Driven pulley for the belt that bends a robot's wrist. The belt is an HTD 5M, 9 mm wide, and the motor's pulley has 20 teeth; the drive must be 1:1.

The pulley goes on a 10 mm shaft. Take the 13 mm shoulder that it rests on as zero: the belt's middle runs at 5 mm, the shaft ends at 15.7 mm, and a 15 mm washer with an M4 screw clamps the pulley endwise. A 3 × 3 × 8 mm key lies from 7.2 to 15.2 mm, its top 6.2 mm from the shaft's centre. The motor's pulley guides the belt only on the side toward the shoulder, so this one must guide the other side.

Torque is 0.5 N m, 1 N m at peak, at up to 5,600 rpm, reversing constantly, in a dry closed room. 1,500 per year.

The 1:1 drive fixes 20 teeth, 30.7 mm over their tips. At 1 N m the belt pulls only 1 / 0.0159 = 63 N, so 6061-T6 aluminium is strong enough, and its low inertia suits a drive that keeps reversing.

The blank is turned in one piece: a 10 mm toothed rim for the 9 mm belt, a 35 mm flange 1 mm thick, and a 20 mm hub. The keyway is then broached and the teeth are milled. The flange is on the side away from the shoulder. With the motor pulley's flange on the opposite side, the belt can't wander off either way.

The whole is 16 mm long. That is 0.3 mm more than the shaft, so the end washer presses on the hub and not on the shaft. The keyway reaches 6.4 mm from the centre and clears the key's top by 0.2 mm.

The part in CadQuery (millimetres):

```python
"""Bend pulley."""

import math
import cadquery as cq

BELT_PITCH = 5
B_PULLEYS = (20, 20)
BALL_6900 = (10, 22, 6)
PULLEY_LONG = 16
PULLEY_GROOVE = (3.2, 2.2)
PULLEY_KEY = (3, 8)
KEY_ROOM = 1.4


def pulley_radius(count):
    """Over the teeth of an HTD 5M pulley."""
    return count * BELT_PITCH / math.tau - 0.57


count = B_PULLEYS[1]
shaft = BALL_6900[0]
wide, deep = PULLEY_GROOVE

chamfer = 0.3
toothed = 10  # length of the toothed rim
flange = toothed + 1  # top of the flange
over = pulley_radius(count)
flange_r = (round(2 * over) + 4) / 2
hub_r = 20 / 2
bore_r = shaft / 2

# (radius, z) of the turned blank, bore included
profile = [
    (bore_r + chamfer, 0),
    (over - chamfer, 0),
    (over, chamfer),
    (over, toothed),
    (flange_r - chamfer, toothed),
    (flange_r, toothed + chamfer),
    (flange_r, flange - chamfer),
    (flange_r - chamfer, flange),
    (hub_r, flange),
    (hub_r, PULLEY_LONG - chamfer),
    (hub_r - chamfer, PULLEY_LONG),
    (bore_r + chamfer, PULLEY_LONG),
    (bore_r, PULLEY_LONG - chamfer),
    (bore_r, chamfer),
]
blank = cq.Workplane("XZ").polyline(profile).close().revolve(360, (0, 0, 0), (0, 1, 0))

grooves = (
    cq.Workplane("XY")
    .polarArray(over - deep + wide, 0, 360, count)
    .slot2D(2 * wide, wide)
    .extrude(toothed)
)
keyway = cq.Workplane("XY").box(
    bore_r + KEY_ROOM, PULLEY_KEY[0], PULLEY_LONG, centered=(False, True, False)
)

result = blank.cut(grooves).cut(keyway)
```
